Two of these flank the cylinder's eye in one jaw of a log grapple and join the cylinder and a link to the jaw's 40 mm head tube. Taking the jaw's pivot as the datum, x outward and y up, the tube's axis is at (29, 38) mm, the 20 mm cylinder pin at (0, 0) and the 16 mm link pin at (22, -22). Each piece takes up to 13.2 kN from the cylinder pin and, in a jam, 9.5 kN from the link pin. The eye's face is 26 mm from the jaw's middle and the link's bush starts at 38 mm. Both pins must neither turn nor slide, yet come out sideways for service, and tools can reach this part from below.

The eye and the link's bush leave 12 mm, so a 10 mm plate runs with 1 mm free on each side. S355 is laser-cut and welded to the tube through a 40.2 mm hole. The pin holes are reamed after welding, since the heat moves them. Bearing pressure is 13.2 kN / (20 × 10) = 66 MPa at the cylinder pin and 59 MPa at the link pin.

The outline is a belt round three circles: 26 mm radius at the tube and 19 mm at each pin, which keeps at least 9 mm of steel round the pin holes.

An M5 screw in the lower edge locks each pin, and its tip enters a hole in the pin. Each pin's lobe is moved 4.5 mm outward along the line through the pins, beyond its hole. This lengthens the straight edge, so each 8.5 mm screw head sits wholly on the flat.

The part in build123d (millimetres):

```python
"""Narrow lever."""

from math import acos, atan2, cos, degrees, dist, sin
from build123d import *

LEVER_PLATE = 10
WELD_PLAY = 0.2  # spigot in a cut hole
PIN_D = 20
LINK_PIN_D = 16
TUBE_AT = (29, 38)
TUBE_D = 40
BARREL_AT, LOW_LINK_AT = (0, 0), (22, -22)  # on the narrow jaw, in line with holes in its cheeks
NARROW_PINS = (BARREL_AT, LOW_LINK_AT)
RING_R = 26
LUG_R = 19
LOCK_D = 5
LOCK_SEAT = 4.5


def belt(circles):
    """The outline that a belt takes counter-clockwise round circles (x, y, radius); radius 0 is a corner."""
    runs = []
    for (x0, y0, r0), (x1, y1, r1) in zip(circles, circles[1:] + circles[:1]):
        out = atan2(y1 - y0, x1 - x0) - acos((r0 - r1) / dist((x0, y0), (x1, y1)))
        runs.append(((x0 + r0 * cos(out), y0 + r0 * sin(out)), (x1 + r1 * cos(out), y1 + r1 * sin(out)), r1))
    with BuildSketch(mode=Mode.PRIVATE) as outline:
        with BuildLine():
            for (start, end, radius), (onward, _, _) in zip(runs, runs[1:] + runs[:1]):
                run = Line(start, end)
                if radius:
                    TangentArc(end, onward, tangent=run % 1)
        make_face()
    return outline.sketch


def pin_places(pins):
    """A jaw's cylinder pin and link pin: x runs from the first to the second, and their lock screws come from -y."""
    (x0, y0), (x1, y1) = pins
    return [Pos(at) * Rot(0, 0, degrees(atan2(y1 - y0, x1 - x0))) for at in pins]


def lock_seat(z):
    return Pos(0, -LUG_R, z) * Rot(90, 0, 0)


pins = NARROW_PINS

places = pin_places(pins)
lobes = [(place * Pos(x, 0)).position for place, x in zip(places, (-LOCK_SEAT, LOCK_SEAT))]
with BuildPart() as plate:
    with BuildSketch():
        add(belt([(*TUBE_AT, RING_R), *[(lobe.X, lobe.Y, LUG_R) for lobe in lobes]]))
        for at, d in ((TUBE_AT, TUBE_D + WELD_PLAY), *zip(pins, (PIN_D, LINK_PIN_D))):
            with Locations(at):
                Circle(d / 2, mode=Mode.SUBTRACT)
    extrude(amount=LEVER_PLATE)
    with Locations(*[place * lock_seat(LEVER_PLATE / 2) for place in places]):
        Hole(LOCK_D / 2, LUG_R)

result = plate.part
```
